The upper half of a drone's removable battery case. Datum: midway between the two cell axes; x right, y forward, z up; mm.

- Cells: 18.4 diameter, axes x ±9.35, y −39.5 to 25.5; 43 g each.
- Lower half: rim at z 0, 39.2 wide, y −45 to 27.1, wall 0.9. Its inner edge is stepped 0.45 wide and 0.35 deep, except at the latch. A ridge in the step melts in ultrasonic welding; the step is given as welded. The joint is permanent. The cells are glued into this half.
- Drone's tunnel: x ±19.7, roof z 10.4. The pack slides in forward.
- Circuit board: y −43.7 to −42.9, reaching z 12.75 over x ±7.2. Its socket, 12 x 2.3, centred on z 11.65, faces forward.
- Two guides behind the tunnel, 18.1 apart, must centre the pack before the contacts meet.
- The latch below has a finger lip 8 wide, top at z −4.3, ending at y −48.5. It takes 3.5 N to release; fingers need something to pinch against. The closed door's inside leans forward as it rises: y −49.3 at z 0, −48.9 at z 1.7.
- Lithium cells: the case must resist flame and pass transport tests.
- 1,000,000 a year.

Lithium cells call for a flame-retardant case, and the tunnel leaves little room round them. I mould the lid in PC-ABS V0 with a 0.9 mm wall. It follows the cells at 10.25 mm radius, which leaves 0.15 mm under the tunnel's roof. The flat between the cells is 1.0 mm thick.

Three cross ribs, shaped to the cells with 0.05 mm to spare, hold them apart. The glue in the lower half stops them from rattling.

At the rear a hump, 18 mm wide, covers the circuit board. Its flanks run between the drone's guides with about 0.1 mm a side, so it lines up the contacts. A 12.5 mm wide window in its front face opens on the socket. Mould core and cavity meet there, so no slide is needed. The socket's top lies at z 12.8. A roof as thick as the hump's 1.05 mm sides would have its underside there too, so a socket that sits slightly high would keep the lid from closing. I therefore make the roof 0.9 mm thick: its underside and the window's top lie at z 12.95, which leaves 0.15 mm over the socket.

A thin lip round the rim drops 0.35 mm into the lower half's step. It lines the halves up for ultrasonic welding, which needs no screws or glue.

An 8 mm wide tab reaches back to y −48.5, directly above the latch's lip. Pinching the two releases the pack and gives the grip to pull it out. A raised edge keeps fingers from slipping.

CAD program (CadQuery, mm):

```python
"""Battery lid."""

import math
import cadquery as cq

WALL = 0.9
CELL_D = 18.4
CELL_X = 9.35
CELL_Z = 24.95
PACK_R = 10.25
PACK_Y = (-45, 27.1)
END_WALL = 1.05
LATCH_W = 8
GRIP_Y = -48.5
HUMP = (9, -39.3)

PACK_TOP, STEP = 38.8 - CELL_Z, (0.45, 0.35)         # the hump's top; width and depth of the step that lines up the halves
PACK_MID, PACK_L = sum(PACK_Y) / 2, PACK_Y[1] - PACK_Y[0]


def tan(degrees):
    return math.tan(math.radians(degrees))


def oblong(width, length, r=0, inset=0):
    """A rectangle with corner radius r, moved inward by inset."""
    sketch = cq.Sketch().rect(width - 2 * inset, length - 2 * inset)
    return sketch.vertices().fillet(max(r - inset, 0.15)) if r else sketch


def prism(y, width, length, r, z0, z1, draft, inset=0):
    """An oblong drawn out from z0 to z1; it narrows toward z1 by the draft."""
    foot = oblong(width, length, r, inset)
    end = oblong(width, length, r, inset + abs(z1 - z0) * tan(draft))
    return (
        cq.Workplane("XY", origin=(0, y, z0))
        .placeSketch(foot, end.moved(cq.Location(cq.Vector(0, 0, z1 - z0))))
        .loft(ruled=True)
    )


def pack_skin(inset=0):
    r = PACK_R - inset
    barrel = (
        cq.Workplane("XZ", origin=(0, 30, 0))
        .placeSketch(oblong(2 * (CELL_X + r), 2 * r, r - 0.02))
        .extrude(80)
    )
    z0, end_inset = (-1, END_WALL) if inset else (0, 0)
    return barrel.intersect(
        prism(PACK_MID, 2 * (CELL_X + PACK_R) + 0.3, PACK_L, 3, z0, 15, 0.8, end_inset)
    )


def hump(inset=0):
    """Its roof is thinner than its sides, to clear the socket."""
    return prism(
        (PACK_Y[0] + HUMP[1]) / 2 + 0.06, 2 * HUMP[0], HUMP[1] - PACK_Y[0] - 0.12, 1.2,
        8, PACK_TOP - min(inset, WALL), 0.8, inset,
    )


def pack_half():
    half = pack_skin().union(hump()).cut(pack_skin(WALL)).cut(hump(END_WALL))
    cells = (
        cq.Workplane("XZ")
        .pushPoints([(-CELL_X, 0), (CELL_X, 0)])
        .circle((CELL_D + 0.1) / 2)
        .extrude(60, both=True)
    )
    for y in (-20, 0, 18):                           # saddles between the cells
        half = half.union(prism(y, 12, 1.35, 0, 9.8, 4.2, 0.7).cut(cells))
    return half


def seam_band(outer, inner, z0, z1):
    """A ring along the pack's seam between two insets, open at the latch."""
    def seam(inset):
        return (
            cq.Workplane("XY", origin=(0, PACK_MID, z0))
            .placeSketch(oblong(2 * (CELL_X + PACK_R), PACK_L, 2.8, inset))
            .extrude(z1 - z0)
        )

    opening = cq.Workplane("XY", origin=(0, -50, 0)).box(LATCH_W + 2.4, 20, 10)
    return seam(outer).cut(seam(inner)).cut(opening)


def socket_window():
    return prism(HUMP[1] - 0.7, 12.5, 2, 0, 8, PACK_TOP - WALL, 0.7)


def make_battery_lid():
    lid = pack_half().union(seam_band(WALL - STEP[0] + 0.03, WALL + 0.02, -STEP[1], 0.1))
    flat = (
        cq.Workplane("XY", origin=(0, PACK_MID, PACK_R - 1))
        .rect(2 * CELL_X + 4, PACK_L - 1.2)
        .extrude(0.5)
    )
    lid = lid.union(flat)                            # its flat is a little thicker
    lid = lid.cut(hump(END_WALL)).cut(socket_window())
    tab = (
        cq.Workplane("YZ")
        .polyline([
            (PACK_Y[0] + 0.5, 0), (GRIP_Y, 0), (GRIP_Y, 1.7),
            (GRIP_Y + 0.9, 1.7), (GRIP_Y + 1.3, 1.1), (PACK_Y[0] + 0.5, 1.1),
        ])
        .close()
        .extrude(LATCH_W / 2, both=True)
        .edges("|X and >Z")
        .fillet(0.4)
    )
    return lid.union(tab)                            # pinched against the latch's lip


result = make_battery_lid()
```
